On a stack conveyor, a roller chain runs beside the roller ends and needs an inner wall that keeps dust and hands out. There are 15 rollers at 172 mm pitch with axes 262 mm above the floor, and they are lowered in from above. Between each roller and its sprocket is a neck 30 mm across; 38 mm is free there between roller end and chain. The rollers are 76 mm across, the wall stands 7 mm from their ends, and the conveyor's outer side is 57 mm beyond the wall. The wall stands on cross members 60 mm high and ends under a cover at 294 mm. At the last roller a motor plate, 166 mm wide and centred on that roller, fills the space up to 215 mm. We need 120 a year.

The wall carries no load, so 3 mm S235 sheet is enough, cut by laser and bent on a press brake. It is 2,580 mm long, which is 15 pitches, and 234 mm high, from the cross members to the cover.

Rollers come in from above with their sprockets already on, so closed holes wouldn't do. Each neck gets a slot 34 mm wide, open at the top and round at the bottom, with 2 mm of clearance around the neck. The cover later closes the slots at the top; the 17 mm left open above each neck lies behind the roller's end, where the 7 mm gap lets no finger in.

A corner of 169 × 155 mm is cut away for the motor plate, which completes the wall there. Under the last slot a 30 mm strip remains, so the wall stays in one piece. It is welded to the cross members and motor plate and painted with the frame.

A flat wall would end 60 mm above the floor, and between the cross members a hand could reach under it to the chain. So the sheet's lower edge is bent outward and closes the chain's case from below. This bottom lies on the cross members and reaches 54 mm beyond the wall, 3 mm short of the conveyor's outer side. Along that side's rounded lower edge about 5 mm stay open, too little for a finger to reach the chain, which runs 50 mm higher. The motor plate stands 2 mm proud of the wall, so the bottom is notched there and passes it with 3 mm of clearance.

The conveyor's end covers stop 80 mm above the floor, which would leave 17 mm open above the bottom. Its ends are therefore turned up 25 mm, and overlap the covers by 5 mm from behind. They are bent first, then the long edge; small notches at the corners keep the bends apart.

CAD program (OpenSCAD, mm):

```openscad
// Short chain wall.

$fn = 96;

GEAR_FLANGE = [166, -60, 65];
LANE_TOP = 300;
STACK_PITCH = 172;
STACK_TUBE = [76, 3];
STACK_Z = LANE_TOP - STACK_TUBE[0] / 2;
SIDE_TOP = 294;
SLEEPER = [100, 60, 5];
NECK_D = 30;
MOTOR_Z = 150;
WALL_T = 3;
CASE_BOTTOM = [54, 25];  // reach beyond the wall and height of the turned-up ends
CORNER = 8;  // notch that clears bends and motor plate
eps = 0.01;

function row(middle, pitch, count) =
    [for (k = [0 : count - 1]) middle + pitch * (k - (count - 1) / 2)];

function bend_radius(thickness) = thickness < 6 ? thickness : 1.5 * thickness;

function last_roller(rollers) = (rollers - 1) * STACK_PITCH / 2;

rollers = 15;

half = rollers * STACK_PITCH / 2;
notch = NECK_D + 4;
w = GEAR_FLANGE[0];
top = GEAR_FLANGE[2];
ys = row(0, STACK_PITCH, rollers);
edge = WALL_T + CASE_BOTTOM[0];
lip = SLEEPER[1] + CASE_BOTTOM[1];

// rectangle from the origin with its lower left corner rounded
module rounded_corner(width, height, r) {
    polygon(concat(
        [for (k = [0 : 24]) let (a = 180 + k * 90 / 24) [r + r * cos(a), r + r * sin(a)]],
        [[width, 0], [width, height], [0, height]]
    ));
}

// section of a sheet with one bend, its outer corner at the origin
module fold(width, height, thickness) {
    r = bend_radius(thickness);
    difference() {
        rounded_corner(width, height, r + thickness);
        translate([thickness, thickness])
            rounded_corner(width, height, r);
    }
}

module neck_slot() {
    circle(d = notch);
    translate([-notch / 2, 0])
        square([notch, SIDE_TOP - STACK_Z + eps]);
}

difference() {
    union() {
        // the bottom keeps hands off the chain
        translate([0, half - CORNER, SLEEPER[1]])
            rotate([90, 0, 0])
                linear_extrude(2 * (half - CORNER))
                    fold(edge, SIDE_TOP - SLEEPER[1], WALL_T);

        translate([0, -half, SLEEPER[1] + CORNER])
            cube([WALL_T, 2 * half, SIDE_TOP - SLEEPER[1] - CORNER]);

        // its ends stand behind the end covers
        translate([CORNER, 0, SLEEPER[1]])
            rotate([90, 0, 90])
                linear_extrude(edge - CORNER)
                    for (side = [0, 1])
                        mirror([side, 0])
                            translate([-half, 0])
                                fold(half, lip - SLEEPER[1], WALL_T);
    }

    // the motor plate closes this corner
    translate([-eps, last_roller(rollers) - w / 2, SLEEPER[1] - eps])
        cube([
            CORNER + eps,
            half - last_roller(rollers) + w / 2 + eps,
            MOTOR_Z + top - SLEEPER[1] + eps
        ]);

    for (y = ys)
        translate([-eps, y, STACK_Z])
            rotate([90, 0, 90])
                linear_extrude(WALL_T + 2 * eps)
                    neck_slot();
}
```
